The elbow and the wrist of a robot arm each need a sealed housing for a worm wheel 70 across, so 40 are made a year. With the joint's axis and the wheel's middle plane as datum, a 25 × 47 × 12 bearing sits 19 to 31 toward the output with a 32 × 42 × 4 seal outside it at 34 to 38, and a cover closes the other side at 32 with four M3 screws on 78. The worm runs parallel to the arm's tube, 43.5 to one side of the axis, in 28 mm bearings from 41 on the tube's side to 36 beyond; a gear case 100 × 58 is screwed on 44 toward the tube, by six M4 at 23.5 each side of the tube's line and 65.5 on the worm's side, ±23.5 along the axis. A cap closes the worm's end 38 beyond the axis, with six M3 on 34. The encoder's 2.5 mm lead leaves on the worm's side, level with the axis and 24.6 toward the cover, through a grommet in a 4.5 mm hole. The elbow's peak is 100 Nm, which pushes the worm with 3.1 kN.

A 92 mm drum holds the wheel in a 71 mm bore. It is milled from 6061 in one piece with the worm's tunnel, so that the teeth, which at 20° push wheel and worm apart with 3.1 kN × tan 20° = 1.1 kN, cannot spread their centres.

The tunnel is a 28 mm bore from the far end, stopping at a shoulder beside the gear case. Worm and bearings go in from outside, and a cap with six M3 screws closes it.

A flat foot of 100 × 58 mm matches the gear case. Under 100 Nm the farthest M4 screws act 94.5 mm from the foot's edge and pull about 420 N each. Four threads are blind in the drum; the two beside the worm go through the foot's 9 mm flange.

Pockets from the cover's side thin the drum's wall to 3.5 mm. Ribs stay at 45°, where the cover's screws need metal, and the side toward the foot stays solid. A small hole lets the encoder's lead out. The surface is anodised black.

CAD program (build123d, mm):

```python
"""Joint housing."""

import math
from functools import partial
from build123d import *

TNC = 11.1  # 7/16-28 UNEF, IEC 61169-17
WORM_OFFSET = 43.5
JOINT_D, JOINT_Z, JOINT_COVER_T, JOINT_FOOT, JOINT_TOP = 92, 38, 6, -44, 38
JOINT_WORM_BEARINGS = (-41, 28)
FOOT_Y, FOOT_Z = (-71, 29), 29
FOOT_SCREWS = [(y, z) for y in (23.5, -23.5, -65.5) for z in (-23.5, 23.5)]  # four round the tube keep the sealed face shut
COVER_PCD = 78
WORM_CAP_PCD = 34
JOINT_BORE = 71
ENCODER_OUTLET = (0, -24.6)
PITCH = {2: 0.4, 3: 0.5, 4: 0.7, 5: 0.8, 6: 1.0, 8: 0.5, TNC: 25.4 / 28, 12: 1.5, 16: 1.0, 20: 1.5}
GROMMET = {2.5: 4.5, 5: 8, 6: 9, 7: 10}  # hole by the cable's diameter
LEAD_IN = 0.5
PRESS = 0.02


def polar(r, angle, centre=(0, 0)):
    return centre[0] + r * math.cos(math.radians(angle)), centre[1] + r * math.sin(math.radians(angle))


def bolt_circle(d, count, start=0, centre=(0, 0)):
    return [polar(d / 2, start + 360 * k / count, centre) for k in range(count)]


def disc(d, *centres):
    with BuildSketch() as sketch:
        with Locations(*(centres or [(0, 0)])):
            Circle(d / 2)
    return sketch.sketch


def slab(u0, u1, v0, v1, r=0, bevel=0):
    with BuildSketch() as sketch:
        with Locations(((u0 + u1) / 2, (v0 + v1) / 2)):
            Rectangle(abs(u1 - u0), abs(v1 - v0))
        if r:
            fillet(sketch.vertices(), r)
        if bevel:
            chamfer(sketch.vertices(), bevel)
    return sketch.sketch


def rounded(sketch, outer=0, inner=0):
    """The sketch with a radius on its outside corners, its inside corners, or both."""
    def corners(face, outside):
        for vertex in face.vertices():
            p = Vector(vertex)
            ways = [e.tangent_at(t) * (1 - 2 * t) for e in face.edges() for t in (0, 1) if (e.position_at(t) - p).length < 1e-4]
            middle = ways[0] + ways[1]
            if middle.length > 0.05 and face.is_inside(p + middle.normalized() * 0.05) == outside:
                yield vertex

    faces = []
    for face in sketch.faces():
        for r, outside in ((inner, False), (outer, True)):
            if r and (found := list(corners(face, outside))):
                face = face.fillet_2d(r, found)
        faces.append(face)
    return Sketch(faces)


AXES = {"X": Vector(1, 0, 0), "Y": Vector(0, 1, 0), "Z": Vector(0, 0, 1)}


def spot(point, at, axis):
    u, v = point
    return Vector({"X": (at, u, v), "Y": (u, at, v), "Z": (u, v, at)}[axis])


def facing(point, at, way=1, axis="Z"):
    """A place on a face across the axis, with its Z along (way = 1) or against (way = -1) that axis."""
    return Plane(spot(point, at, axis), x_dir=AXES["Y" if axis == "X" else "X"], z_dir=AXES[axis] * way).location


def pad(sketch, start, end, axis="Z", mode=Mode.ADD):
    place = facing((0, 0), start, -1 if axis == "Y" else 1, axis)
    extrude((place * sketch).faces(), end - start, dir=AXES[axis], mode=mode)


pocket = partial(pad, mode=Mode.SUBTRACT)


def spun(profile):
    """A solid of revolution about Z from corners (diameter, z) or (diameter, z, chamfer)."""
    corners = [Vector(p[0] / 2, 0, p[1]) for p in profile]
    points = []
    for k, (corner, given) in enumerate(zip(corners, profile)):
        neighbours = corners[k - 1], corners[(k + 1) % len(corners)]
        points += [corner + (n - corner).normalized() * given[2] for n in neighbours] if len(given) > 2 else [corner]
    return Solid.revolve(Face(Wire.make_polygon(points)), 360, Axis.Z)


def sink(profile, points, face, depth, axis, frame=Location()):
    """Cuts a hole of that profile at each point, from the face toward the sign of depth."""
    tool = spun(profile)
    add([frame * facing(p, face, math.copysign(1, depth), axis) * tool for p in points], mode=Mode.SUBTRACT)


def holes(points, d, face, depth, axis="Z", **where):
    sink([(0, 0), (d, 0), (d, abs(depth)), (0, abs(depth))], points, face, depth, axis, **where)


def tapped(points, m, face, depth, axis="Z", **where):
    """Blind threads, with the tap drill two pitches deeper. Threads that go through are plain holes."""
    length, core = abs(depth), m - PITCH[m]
    end = length + 2 * PITCH[m]
    sink([(0, 0), (m, 0), (m, length), (core, length), (core, end), (0, end + 0.18 * core)], points, face, depth, axis, **where)


def seat(points, d, face, depth, axis="Z"):
    """Bores that fit, with a lead-in."""
    sink([(0, 0), (d + 2 * LEAD_IN, 0), (d, LEAD_IN), (d, abs(depth)), (0, abs(depth))], points, face, depth, axis)


CENTRE = [(0, 0)]
JOINT_WORM = (-WORM_OFFSET, 0)
COVER_SCREWS = bolt_circle(COVER_PCD, 4, 45)

face, drum = JOINT_COVER_T - JOINT_Z, disc(JOINT_D) & slab(JOINT_FOOT, JOINT_D, -JOINT_D, JOINT_D)
foot = slab(JOINT_FOOT, JOINT_FOOT + 9, *FOOT_Y)
bays = (disc(JOINT_D - 7) - disc(54) - [Rot(0, 0, a) * slab(-50, 50, -4.5, 4.5) for a in (45, 135)]).faces().sort_by(Axis.X)[1:]
with BuildPart() as housing:
    pad(drum, face, JOINT_Z)
    pad(rounded(drum + foot + slab(JOINT_FOOT, 0, 0, FOOT_Y[1]), inner=6.5), -FOOT_Z, FOOT_Z)
    pad(rounded(drum + foot + slab(JOINT_FOOT, 0, 0, FOOT_Y[1]) + slab(JOINT_FOOT, JOINT_TOP, -64, 0), inner=6.5), -20.5, 20.5)
    pocket(disc(JOINT_BORE), face, 19)
    pocket(rounded(Sketch(bays), outer=6.5), face, JOINT_Z - 6)
    seat(CENTRE, 47 - PRESS, 19, 12.3)
    holes(CENTRE, 38, 19, 19)
    seat(CENTRE, 42, JOINT_Z, -4)
    holes([ENCODER_OUTLET], GROMMET[2.5], -JOINT_D / 2, 6, "Y")
    seat([JOINT_WORM], 28, JOINT_TOP, JOINT_WORM_BEARINGS[0] - JOINT_TOP, "X")
    holes([JOINT_WORM], 22, JOINT_FOOT, 4, "X")
    holes([JOINT_WORM], 42, JOINT_TOP, 10, "X")
    tapped(COVER_SCREWS, 3, face, 7)
    tapped(bolt_circle(WORM_CAP_PCD, 6, 30, JOINT_WORM), 3, JOINT_TOP, -5.5, "X")
    tapped(FOOT_SCREWS[:4], 4, JOINT_FOOT, 9, "X")
    holes(FOOT_SCREWS[4:], 4, JOINT_FOOT, 9, "X")

result = housing.part
```
